At the end of a bump, something soft must stop an ATV's rear shock absorber. It sits round the 12 mm rod, against the underside of the upper spring seat, which is flat from its 22 mm hole out to 40 mm across. Take that face as datum. A locknut, 21 mm over its corners, stands 3 mm out of it.

With the damper extended, a steel cap faces the stop, 106 mm from the datum. Its top is flat to 31 mm across, with a 14 mm hole for the rod. The spring round the stop is 52 mm inside.

The stop should touch after at least 75 mm of travel and hold 1,000 N before 90 mm. On the softest spring setting it must survive 1,700 N. It has to stay up on the rod by itself, in mud and from minus 40 to 100 °C. Quantity: 60,000 a year.

Polyurethane foam with fine cells suits this better than solid rubber: it squeezes into itself and bulges less toward the spring.

The stop is 28 mm long, so it touches after 78 mm. At 1,000 N I expect 8 mm of squeeze, which ends at 86 mm. The body's section is about 1,040 mm², so the foam sees about 1 MPa at 29% strain. That, and the 1,700 N case, are to be tested.

- **Outside:** it tapers from 40 mm at the base to 36 mm at the nose, which also frees it from the mould.
- **Nose:** the last 8 mm is hollowed out to 20 mm. It lands as a ring on the cap's flat, clear of the hole, and builds force gradually.
- **Bore:** 11 mm, so it grips the 12 mm rod.
- **Base:** a recess 3.5 mm deep and 22 mm wide clears the locknut.

It is foamed round a core pin.

The part in OpenSCAD (millimetres):

```openscad
// Bump stop, drawn nose up: its base, which lies against the spring seat, is at z = 0. Its hollow nose lands on the steel cap's flat.

$fn = 96;

JAM_L = 6;
RETAINER_T = 3;
DISH_HOLE = 22;
BUMP_NOSE_D = 36;
BUMP_L = 28;
BUMP_R = 4;
BUMP_D = 40;
BUMP_MOUTH_D = 20;
RUBBER_GRIP = 1;
ROD_D = 12;
BUMP_SQUEEZE = 8;  // expected at 1,000 N; the nose is hollowed to the same depth
RAW_PLAY = 0.5;

// From the bump stop's base: the recess for the jam nut, then the grip on the rod.
function bump_bore() =
    let (bore = ROD_D - RUBBER_GRIP, recess = JAM_L - RETAINER_T + RAW_PLAY)
    [
        [DISH_HOLE / 2, 0],
        [(DISH_HOLE - RAW_PLAY) / 2, recess],
        [bore / 2, recess],
        [bore / 2, BUMP_L - BUMP_SQUEEZE]
    ];

// The nose's rounded rim, from its flat end to its tapered side.
function bump_rim() =
    let (
        taper = atan((BUMP_D - BUMP_NOSE_D) / 2 / BUMP_L),
        x = BUMP_NOSE_D / 2 - BUMP_R * tan((90 - taper) / 2),
        steps = $fn / 4
    )
    [
        for (i = [0:steps])
            let (a = 90 - (90 - taper) * i / steps)
            [x + BUMP_R * cos(a), BUMP_L - BUMP_R + BUMP_R * sin(a)]
    ];

rotate_extrude()
    polygon(concat(
        bump_bore(),
        [[BUMP_MOUTH_D / 2, BUMP_L]],
        bump_rim(),
        [[BUMP_D / 2, 0]]
    ));
```
